The bracket closes a servo motor's frame, holds the rear bearing and carries the encoder. Datum: its joint face on the frame, rearward positive; x across, y up from the axis.
- Frame: 39 mm square, register bore 36.2 × 5.5 deep; M3 screws at (−17, 15.5) and each quarter turn; 2 mm dowel at (17, 12), 1.6 proud.
- Bearing 19 × 6, rear end at +1; 83 N rearward, 19 N radial. It must stand 0.25 proud of the front face, where a spring plate is screwed at x = ±12.5 (M2.5).
- A 5 mm shaft end passes through.
- Encoder base: seat at +3.5, 32.4 mm across; central bore 10.12; M2.5 screws at x = ±12.5; 1.8 mm peg at (0, −12.5).
- Cover: gasket on a face at +2.7; two M2.5 screws at ±(−10.6, 15.9), their sleeves ending at +7.3.
- IP67 at the frame joint.
- Yearly need: 100,000.

Bearing and encoder must share one axis, and the cover's posts and the screw seats can come free from a die. So this is an A380 casting with its spigot and bearing seat turned in one chucking.

The spigot is 36.15 mm in the 36.2 register. Its groove leaves 0.8 mm for a 1 mm O-ring, a squeeze of 20 %. It is 4.75 mm long, which makes the 6 mm bearing stand 0.25 mm proud when seated at +1. A relief behind the seat keeps the turning inner ring free.

The M2.5 holes at ±12.5 are tapped right through. The spring plate's screws enter from the front and the encoder's from the rear, so two threads serve four screws.

A ring of pockets around the seat avoids a thick lump of metal; webs at least 5.8 mm wide remain where the screws go. A 10 mm nose centres the encoder base. Posts 4.5 mm across rise 4.6 mm to meet the cover's sleeves.

The part in build123d (millimetres):

```python
"""Rear bracket."""

import functools
import math
from build123d import *

FLANGE = 40
LEAD_IN = 0.3
DRAFT, CORE_DRAFT = 1, 3
CORNER_R = 3
REGISTER_D = 36.2
TIE_HOLE = 3.4
TIE_AT = (-17, 15.5)  # near upper corner; the others follow at quarter turns
DOWEL_AT = (17, 12)
REAR_BEARING = (6, 19, 6, 10.2)
SEAT_PLAY = 0.01
SEAT_FLOOR = 1  # the rear seat's shoulder, behind the joint face
BRACKET, BRACKET_T, SPOT_DEEP, SPOT_AT = 39.6, 2.7, 0.5, (-13.9, 12.2)
BEARING_PROUD = 0.25  # bends the retainer's tongues, which press with 100 N
SPIGOT_PLAY, SPIGOT_L = 0.05, REAR_BEARING[2] - SEAT_FLOOR - BEARING_PROUD  # H7 and f7
ORING_Z = -2.3
ORING_GROOVE_D = 34.6
ORING_GROOVE_W = 1.4
POCKET_ID, POCKET_OD, POCKET_DEEP, WEB_W, RIB_W = 23.8, 30.6, 5.5, 6.6, 2.8
RING_RELIEF_D, RING_RELIEF, STUB_HOLE = 16, SEAT_FLOOR + 0.7, 6
TABLE_D, TABLE_H, NOSE_D, NOSE_H = 33, 0.8, 10, 1.2
CLAMP_SPAN = 25
CLAMP_SCREW = 2.5
KEY_AT = (0, -12.5)
LOCATE_HOLE = 2.1
LOCATE_DEEP = 1.9
POST_D, POST_H, POST_TAP = 4.5, 4.6, 5.7
NOTCH_R = 2
COVER_SCREW_AT, COVER_SCREW = (-10.6, 15.9), 2.5


def turned_by(point, angle):
    c, s = math.cos(math.radians(angle)), math.sin(math.radians(angle))
    return point[0] * c - point[1] * s, point[0] * s + point[1] * c


def around(point, count):
    return [turned_by(point, k * 360 / count) for k in range(count)]


def half_section(points):
    """The section of a round shape, from (diameter, z) corners."""
    with BuildSketch(Plane.XZ) as section:
        Polygon(*[(d / 2, z) for d, z in points], align=None)
    return section.sketch


TIE_HOLES = around(TIE_AT, 4)
CLAMP_HOLES = around((CLAMP_SPAN / 2, 0), 2)
COVER_HOLES = around(COVER_SCREW_AT, 2)


def corner_cuts(at, radius, z):
    """Four like corners, each open outward from its inner point."""
    with BuildSketch(Plane.XY.offset(z)) as cuts:
        with PolarLocations(0, 4), Locations(at):
            RectangleRounded(FLANGE / 2, FLANGE / 2, radius, align=(Align.MAX, Align.MIN))
    return cuts.sketch


@functools.cache
def bracket_plate():
    """The bracket behind its joint face, as cast."""
    with BuildPart() as plate:
        with BuildSketch():
            RectangleRounded(BRACKET, BRACKET, CORNER_R)
        extrude(amount=BRACKET_T, taper=2 * DRAFT)
        extrude(corner_cuts(SPOT_AT, NOTCH_R, BRACKET_T), amount=-SPOT_DEEP, taper=10, mode=Mode.SUBTRACT)
        with BuildSketch(Plane.XY.offset(BRACKET_T)):
            with Locations(*COVER_HOLES):
                Circle(POST_D / 2)
        extrude(amount=POST_H, taper=2 * DRAFT)
    return plate.part


@functools.cache
def bracket_pockets():
    with BuildPart() as pockets:
        with BuildSketch(Plane.XY.offset(POCKET_DEEP - SPIGOT_L)) as plan:
            Circle(POCKET_OD / 2)
            Circle(POCKET_ID / 2, mode=Mode.SUBTRACT)
            Rectangle(BRACKET, WEB_W, mode=Mode.SUBTRACT)
            Rectangle(RIB_W, BRACKET, mode=Mode.SUBTRACT)
            fillet(plan.vertices(), 1.5)
        extrude(amount=-POCKET_DEEP, taper=-CORE_DRAFT - 1)
        fillet(pockets.edges().group_by(Axis.Z)[-1], 0.8)
    return pockets.part


spigot, seat = REGISTER_D - SPIGOT_PLAY, REAR_BEARING[1] + SEAT_PLAY
table, groove = BRACKET_T + TABLE_H, (ORING_Z - ORING_GROOVE_W / 2, ORING_Z + ORING_GROOVE_W / 2)
with BuildPart() as bracket:
    add(bracket_plate())
    revolve(half_section([
        (0, -SPIGOT_L), (spigot - 1, -SPIGOT_L), (spigot, 0.5 - SPIGOT_L), (spigot, groove[0]), (ORING_GROOVE_D, groove[0]),
        (ORING_GROOVE_D, groove[1]), (spigot, groove[1]), (spigot, 0), (TABLE_D, 0), (TABLE_D + 0.2, BRACKET_T), (TABLE_D, table), (NOSE_D, table),
        (NOSE_D, table + NOSE_H - LEAD_IN), (NOSE_D - 2 * LEAD_IN, table + NOSE_H), (0, table + NOSE_H),
    ]), Axis.Z)
    revolve(half_section([
        (0, -SPIGOT_L), (seat + 2 * LEAD_IN, -SPIGOT_L), (seat, LEAD_IN - SPIGOT_L), (seat, SEAT_FLOOR), (RING_RELIEF_D, SEAT_FLOOR),
        (RING_RELIEF_D - 0.4, RING_RELIEF), (STUB_HOLE, RING_RELIEF), (STUB_HOLE, table + NOSE_H), (0, table + NOSE_H),
    ]), Axis.Z, mode=Mode.SUBTRACT)
    add(bracket_pockets(), mode=Mode.SUBTRACT)
    with Locations(*TIE_HOLES):
        Hole(TIE_HOLE / 2)
    with Locations(*CLAMP_HOLES):
        Hole(CLAMP_SCREW / 2)
    with Locations(*[(*at, BRACKET_T + POST_H) for at in COVER_HOLES]):
        Hole(COVER_SCREW / 2, POST_TAP)
    with Locations((*KEY_AT, table), DOWEL_AT):
        Hole(LOCATE_HOLE / 2, LOCATE_DEEP)

result = bracket.part
```
